- Two of these hang a drone's seed hopper from the frame above it.
- Datum: the hopper's vertical axis and its flat top face; heights are from that face.
- Hopper: HDPE, 190 mm outside radius, 3 mm wall, 6 mm rounded rim. Each bracket gets two M4 bolts through the wall, 23.5 and 43.5 mm below the top.
- Above: an M4 screw comes down from the frame at 178 mm radius, inside an 8 mm sleeve, which is cut to end on this part. The hopper has a 9 mm hole under it.
- The screw must find a fixed thread, as no spanner reaches there.
- The top opening begins at 166 mm radius. A foam seal lies on the rest of the rim.
- Load per bracket: 160 N down, with full seed, a hard landing and the seal's push.
- Wet seed and washing.
- 100 a year.

The frame's screw and the middle of the flange on the hopper's wall are 13 mm apart, so the bracket is a short lever: 160 N x 13 mm = 2.1 N m. A strip 20 mm wide and 2 mm thick takes that at 156 MPa. The moment runs on down to the upper bolt, whose 4.5 mm hole leaves 15.5 mm of the width: 201 MPa there, only just under the yield of soft 304, about 210 MPa. At 1.5 mm that section would reach about 350 MPa, far above it.

One bend makes the shape. The short flange lies on the rim from 171 mm radius, and the long one runs 51.5 mm down the wall. The inner bend radius of 2 mm clears the hopper's rounded rim. A 5.4 mm hole takes a self-clinching M4 nut, whose body sits in the hopper's 9 mm hole. The nut is of the hardened stainless kind, as a softer one doesn't bite into 304. Two bolts share the pull, so each presses on the HDPE with about 7 MPa. Stainless sheet, cut by laser, needs no coating against wet seed.

CAD program (build123d, mm):

```python
"""Hopper bracket. x runs out from the hopper's axis, and z up from the ground under the drone: the hopper's top face is at z = 435.5."""

from build123d import *

def facing(point, normal):
    """A place whose z axis points along the normal: the mouth of a hole, or the seat of a screw's head."""
    return Plane(point, z_dir=normal).location


CLEAR = {3: 3.4, 4: 4.5, 5: 5.5, 6: 6.6, 8: 9}
CLINCH_HOLE = 5.4  # for an M4 self-clinching nut
BODY_Z = 510
BODY_WALL = 1.5
PLATE_T = 2
ROOT_H = 48
LOWER_Z = BODY_Z - ROOT_H / 2 - PLATE_T
FLOOR_POST_L = 40
FLOOR_Z = LOWER_Z - FLOOR_POST_L - BODY_WALL
GASKET_GAP = 7
HOPPER_R = 190
HOPPER_TOP = FLOOR_Z - GASKET_GAP
HANGER_W = 20
HANGER_T = 2
HANGER_BEND = 2
HANGER_FOOT = 384
HANGER_SCREW_Z = (392, 412)
HANGER_R = 178
HANGER_TIP = 171


def corners(sketch, *points):
    return [sketch.vertices().sort_by_distance((*p, 0))[0] for p in points]


outside, top = HOPPER_R + HANGER_T, HOPPER_TOP + HANGER_T
with BuildPart() as bracket:
    with BuildSketch(Plane.XZ) as side:
        Polygon((HOPPER_R, HANGER_FOOT), (outside, HANGER_FOOT), (outside, top), (HANGER_TIP, top), (HANGER_TIP, HOPPER_TOP), (HOPPER_R, HOPPER_TOP), align=None)
        fillet(corners(side, (outside, top)), HANGER_BEND + HANGER_T)
        fillet(corners(side, (HOPPER_R, HOPPER_TOP)), HANGER_BEND)
    extrude(amount=HANGER_W / 2, both=True)
    with Locations((HANGER_R, 0, top)):
        Hole(CLINCH_HOLE / 2)
    with Locations(*(facing((outside, 0, z), (1, 0, 0)) for z in HANGER_SCREW_Z)):
        Hole(CLEAR[4] / 2)

result = bracket.part
```
